This insulating base sits against the inside of a horn's steel housing and locates the live contact parts. Datum: two 3 mm rivets, 16 mm apart.

- At rivet A a 4.8 mm nylon sleeve passes right through. At rivet B a similar sleeve stands only 0.6 mm out of the housing.
- At A, stacked under the base: contact spring 0.4 mm, spacer 3.0 mm, contact arm 0.8 mm. Spring and arm have roots 8 mm wide, which run from A at 33° to the line toward B: clockwise from it, seen from the housing side, and away from the near wall. Neither may turn while the rivets are set.
- At B, a brass tag 0.4 mm thick has a flat 3.4 mm from the rivet's axis, facing A. It may not turn either.
- The housing wall is 5.2 mm from each rivet axis at the nearest, with a 1.5 mm inside corner.
- The base stays clamped for life, warm and shaken.
- 2 mm of insulation between housing and stack.
- 500,000 a year.

The base is clamped between rivets for life, so creep decides the material. Moulded phenolic keeps its thickness where nylon would settle.

The plate is 2 mm thick and 8 mm wide about the two rivets. A 0.4 mm chamfer on its upper edge clears the housing's inside corner.

At A the hole is 4.9 mm, a close fit on the sleeve. At B a 3.2 mm hole ends in a recess 4.9 mm across and 0.8 mm deep, which receives the short sleeve and still leaves a solid seat for the tag.

Two cheeks, 9 mm long and 1.5 mm thick, stand 8.1 mm apart along the 33° direction. They are 4.2 mm high, as deep as spring, spacer and arm together, so one pair keys both leaves, the spring with 0.05 mm on each side. A rib 0.8 mm high lies 0.05 mm from the tag's flat. The cheeks have 0.5° of draft, which gives the arm, lower down, about 0.08 mm on each side.

The part in CadQuery (millimetres):

```python
"""Contact base."""

import math

import cadquery as cq

RIVET_X = 8
SLEEVE_SEAT = 4.9
RECESS_H = 0.8
STACK_HOLE = 3.2
BREAKER_ANGLE = 147
BASE_T, CHEEK_T, CHEEK_L, CHEEK_H, KEY_PLAY = 2, 1.5, 9, 4.2, 0.1
ROOT_W = 8
TAG_FLAT, KEY_W, KEY_L, KEY_H = 3.4, 2.2, 3.5, 0.8  # a rib on the base lies against the flat of the solder tag

span = ROOT_W + KEY_PLAY + CHEEK_T
angle = math.radians(BREAKER_ANGLE)
arm_dir = (math.cos(angle), math.sin(angle), 0)
root = cq.Plane(origin=(RIVET_X, 0, 0), xDir=arm_dir, normal=(0, 0, 1))
root_under = cq.Plane(origin=(RIVET_X, 0, 0), xDir=arm_dir, normal=(0, 0, -1))

arm = cq.Workplane(root).box(
    CHEEK_L, span + CHEEK_T, BASE_T, centered=(False, True, False)
)
base = (
    cq.Workplane("XY")
    .slot2D(2 * RIVET_X + ROOT_W, ROOT_W)
    .extrude(BASE_T)
    .union(arm)
    .faces(">Z")
    .edges()
    .chamfer(0.4)
)

# cheeks keep spring and arm from turning
cheeks = (
    cq.Workplane(root_under)
    .center(CHEEK_L / 2, 0)
    .rarray(1, span, 1, 2)
    .rect(CHEEK_L, CHEEK_T)
    .extrude(CHEEK_H, taper=0.5)
)
key = (
    cq.Workplane("XY")
    .box(KEY_W, KEY_L, KEY_H, centered=(True, True, False))
    .translate((TAG_FLAT + (KEY_PLAY + KEY_W) / 2 - RIVET_X, 0, -KEY_H))
)

result = (
    base.union(cheeks)
    .union(key)
    .faces(">Z")
    .workplane(origin=(RIVET_X, 0, BASE_T))
    .hole(SLEEVE_SEAT)
    .faces(">Z")
    .workplane(origin=(-RIVET_X, 0, BASE_T))
    .cboreHole(STACK_HOLE, SLEEVE_SEAT, RECESS_H)
)
```
